- Spreads the pressure of eight screws that hold a thin steel gear cup to a robot joint's output hub.
- The cup's boss is 32 mm outside and 16 mm inside, and 5 mm thick.
- Screws: M5 × 14 socket heads, 8.5 mm across, equally spaced on a 24 mm circle.
- Behind the boss, the hub's threads run through 8.2 mm of metal. Another part's flange lies against the far side, and no screw may reach it.
- A 13 mm tube passes through the middle and turns with the cup.
- Fast-turning parts begin 12.8 mm inside the boss face; the heads are 5 mm high.
- Peak torque through the joint is 82 N m, carried by friction.
- Runs in gear grease.
- 1,200 a year.

The screw heads are too big for the boss. On the 24 mm circle they reach from 7.75 to 16.25 mm radius, while the boss spans 8 to 16 mm. One common washer gives all eight a full seat.

It is 33 mm outside with a 14 mm bore, so it covers every head and still clears the tube by 0.5 mm. The eight holes are 5.4 mm.

Friction needs force: 82 N m at 12 mm radius is 850 N per screw, or 5.7 kN of clamping each at a coefficient of 0.15. Stainless 304 bears that without dents and does not rust.

Thickness is 1.5 mm. Under 0.8 mm, a 14 mm screw would come through the hub and touch the flange behind. At 1.5 mm it stops 0.7 mm short, and washer and heads take 6.5 of the 12.8 mm inside. It is a flat part, so it is laser cut from sheet.

CAD program (CadQuery, mm):

```python
"""Large cup clamp."""

import cadquery as cq

SHAFT_BORE = 14
WASHER_T = 1.5

cup_boss = 32
cup_pcd = 24
cup_screw = 5

washer = (
    cq.Workplane("XY")
    .circle(cup_boss / 2 + 0.5)
    .circle(SHAFT_BORE / 2)
    .polarArray(cup_pcd / 2, 22.5, 360, 8)
    .circle(cup_screw / 2 + 0.2)
    .extrude(WASHER_T)
)

result = washer
```
